In a 48 V motor, enamelled wire is needle wound into steel slots with punched edges. Something has to line each slot first. Datum: motor axis, radii measured along the slot's middle.

- Slot: radius 15.1 to 22.8, between parallel-sided teeth 2.8 mm wide, spaced 30°. Corner radii are 0.8 mm inside and 1 mm outside. The mouth is 2.2 mm wide.
- Length: a 64.05 mm stack with a 1 mm insulating plate at each end.
- Coils: two sides share a slot, 94 wires of 0.475 mm in all.
- The winding needle, 1.2 mm wide, passes through the mouth.
- After winding, a closing strip 3.9 mm wide and 0.3 mm thick is pushed in behind the mouth and must be held there.
- The housing reaches 100 °C and the winding is warmer.
- 36,000 a year, twelve to a motor.

The slot's section is constant, so the liner can be an extruded profile cut to length. PPSU stays stiff well above the housing's 100 °C.

It covers the floor, both flanks and the backs of the tooth tips, so no wire touches a punched edge. At 66.05 mm it runs through both end plates, which closes the gap where stack and plate meet.

The wall is 0.5 mm. That leaves about 41 mm² inside for 94 × 0.1772 = 16.7 mm² of copper, a fill of 40 %, which suits needle winding.

The opening is 2.2 mm, the same as the slot's mouth, so the liner takes nothing from the needle's path. Its two lips overlap the 3.9 mm closing strip by 0.85 mm on each side and keep it from falling into the bore.

The model, in FreeCAD:

```python
"""Slot liner. It covers the slot's floor, both flanks and the backs of both tooth tips."""

import math
import FreeCAD as App
import Part
from FreeCAD import Vector

SHEET = 0.35
SHEETS = 183
STACK = SHEET * SHEETS
TEETH = 12
TOOTH_W = 2.8
TIP_BACK = 15.1
TIP_R = 0.8
SLOT_FLOOR = 22.8
SLOT_R = 1
SLOT_MOUTH = 2.2
INSULATOR_T = 1
LINER_T = 0.5
LINER_OPEN = SLOT_MOUTH
WINDING_L = STACK + 2 * INSULATOR_T
HALF_SLOT = 180 / TEETH


def slot_outline(inset=0):
    """The slot on +x without its mouth, that far inside the iron."""
    half = math.radians(HALF_SLOT)
    flank = [(x, x * math.tan(half) - (TOOTH_W / 2 + inset) / math.cos(half)) for x in (TIP_BACK + inset, SLOT_FLOOR - inset)]
    points = [Vector(x, -y, 0) for x, y in flank] + [Vector(x, y, 0) for x, y in flank[::-1]]
    slot = Part.Face(Part.makePolygon(points + points[:1])).extrude(Vector(0, 0, WINDING_L))
    for x, radius in ((SLOT_FLOOR - inset, SLOT_R - inset), (TIP_BACK + inset, TIP_R - inset)):
        corners = [e for e in slot.Edges
                   if abs(e.CenterOfMass.x - x) < 1e-4 and e.BoundBox.ZLength > WINDING_L / 2]
        slot = slot.makeFillet(radius, corners)
    return slot


liner = slot_outline().cut(slot_outline(LINER_T))
mouth = Part.makeBox(LINER_OPEN, LINER_OPEN, WINDING_L,
                     Vector(TIP_BACK - LINER_OPEN / 2, -LINER_OPEN / 2, 0))
liner = liner.cut(mouth).removeSplitter()

result = liner
Part.show(result)
```
